In a telescopic push rod, this part joins the tube to the length adjuster and is the stop that the inner shaft's piston pushes on with 750 N. The tube is 22 mm outside and 17 mm inside, 182 mm long, with an M18 × 1 thread 9 mm deep in its end. At the far end a fitting fills 7 mm; the piston is 8 mm long, with a flat face 15.6 mm across. The piston needs 160 mm of free travel. The adjuster is a hexagon tapped M10 right through, and on some rods an 8.4 mm lock nut sits between it and this part. Wet shoes come near. Eighty are needed yearly.

Free travel sets the length inside the tube: 182 − 7 − 8 − 160 leaves 7 mm. The M18 × 1 spigot takes exactly that, with a relief groove behind the thread so that the 22 mm flange seats squarely on the tube.

The adjuster's thread could have gone into the plug, but a socket would have needed depth inside the tube. A solid M10 stud points outward instead. At 19.5 mm it still has 11 mm in the adjuster when a lock nut is fitted. Its relief groove, 7.8 mm across, carries 750 N at 16 MPa.

The end face has a recess 13 mm across and 6 mm deep. The piston bears on the rim round it, at about 13 MPa.

The plug is turned from 303 stainless bar, stud first, then the spigot, and polished.

The part in FreeCAD (millimetres):

```python
"""Tube plug."""

import math
import FreeCAD as App
import Part
from FreeCAD import Vector

RELIEF_W = 2
RELIEF_DROP = 1.5
ROD_D = 22
STUD_D = 10
PLUG_FLANGE = 3
PLUG_CHAMFER = 1
PLUG_L = 10
TUBE_THREAD = 18
PLUG_STUD, PLUG_ROOT_D, PLUG_RELIEF = 19.5, 7.8, 2.5  # the plug screws into the adjuster, which leaves the tube free for the piston's whole travel
PLUG_RECESS_D, PLUG_RECESS_DEPTH = 13, 6  # the piston bears on the rim round it


def section(points):
    """A closed outline through points."""
    outline = [Vector(x, 0, z) for x, z in points]
    return Part.Face(Part.makePolygon(outline + outline[:1]))


def steps(*lengths, bore=0):
    """Half section of a turned body through (diameter, z) points, closed along its bore."""
    return section([(bore / 2, lengths[0][1]), *((d / 2, z) for d, z in lengths), (bore / 2, lengths[-1][1])])


def tube_spigot(start, end):
    """An M18 x 1 spigot from a shoulder to its end, with relief and chamfer."""
    way, root = math.copysign(1, end - start), TUBE_THREAD - RELIEF_DROP
    return [(root, start), (root, start + RELIEF_W * way), (TUBE_THREAD, start + RELIEF_W * way), (TUBE_THREAD, end - 0.75 * way), (root, end)]


root = PLUG_ROOT_D
plug = steps((root, -PLUG_STUD), (STUD_D, 1.1 - PLUG_STUD), (STUD_D, -PLUG_RELIEF), (root, -PLUG_RELIEF), (root, 0),
             (ROD_D - 2 * PLUG_CHAMFER, 0), (ROD_D, PLUG_CHAMFER), (ROD_D, PLUG_FLANGE),
             *tube_spigot(PLUG_FLANGE, PLUG_L)).revolve(Vector(0, 0, 0), Vector(0, 0, 1), 360)
recess = Part.makeCylinder(PLUG_RECESS_D / 2, PLUG_RECESS_DEPTH, Vector(0, 0, PLUG_L - PLUG_RECESS_DEPTH))

result = plug.cut(recess)
Part.show(result)
```
